A plastic bracket is screwed to a painted machine upright, and a cable passes from one into the other. This part keeps hose water out of that passage.

- It lies in a recess in the bracket's back, 1 mm deep: 56.2 mm wide at the top, 36.8 mm at the bottom, 39 mm high, with straight sides.
- Measured down from the recess's top edge, the cable duct opens from 2.9 to 35.3 mm. It is about 47 mm wide at the top and 31 mm at the bottom.
- The upright's 20 mm cable hole is centred 20.3 mm below the same edge and must stay clear.
- Two M5 screws beside the recess pull the bracket's plate flat onto the upright.
- It must stay in place while the fitter holds the bracket up.
- −30 to +50 °C; 30,000 a year.

The plate lands on the upright, so the recess depth fixes how far the seal is squeezed. Closed-cell foam 1.5 mm thick in a 1 mm recess closes by a third. That is soft enough for two screws, and the closed cells do not soak up water. A solid rubber sheet of that thickness would hold the plate off the wall.

I make it a frame that follows the duct's mouth, with a band 3.5 mm wide along the top and bottom and nearly that on the slanting sides. At the top 0.8 mm of the band hangs over the duct's opening, so 2.7 mm of it is squeezed there. The window is 47 mm wide at the top, 31 mm at the bottom and 31.6 mm high, so the whole cable hole lies inside it. The outline is 0.2 mm inside the recess all round.

All corners are rounded to 2 mm, which suits a steel-rule die. One stroke cuts the frame from self-adhesive sheet, and the adhesive holds it during fitting.

CAD program (OpenSCAD, mm):

```openscad
// Wall gasket. y counts up from the top of the bracket's shelf, 0.7 mm above the recess's top edge.

$fn = 96;

SHELF_T = 4.4;  // thickness of the bracket's shelf; the window's top edge lies level with its underside
DUCT_LEAN = 14;
DUCT_MOUTH_W = 47;
DUCT_MOUTH_H = 36;
GASKET_T = 1.5;
GASKET_W = 3.5;
GASKET_ROUND = 2;

function lean(height, angle) = height * tan(angle);

function mirrored(half) = concat(
    [for (p = half) [-p[0], p[1]]],
    [for (i = [len(half) - 1 : -1 : 0]) half[i]]
);

// The duct's mouth as the wall sees it, with a margin.
function round_mouth(margin) = mirrored([
    for (z = [SHELF_T - margin, DUCT_MOUTH_H + margin])
        [DUCT_MOUTH_W / 2 + margin - lean(z - SHELF_T, DUCT_LEAN), -z]
]);

GASKET_OUTLINE = round_mouth(GASKET_W);
GASKET_WINDOW = round_mouth(0);

module rounded(points, r) {
    offset(r = r) offset(delta = -r) polygon(points);
}

// self-adhesive closed-cell foam round the duct's mouth
module gasket() {
    linear_extrude(GASKET_T)
        difference() {
            rounded(GASKET_OUTLINE, GASKET_ROUND);
            rounded(GASKET_WINDOW, GASKET_ROUND);
        }
}

gasket();
```
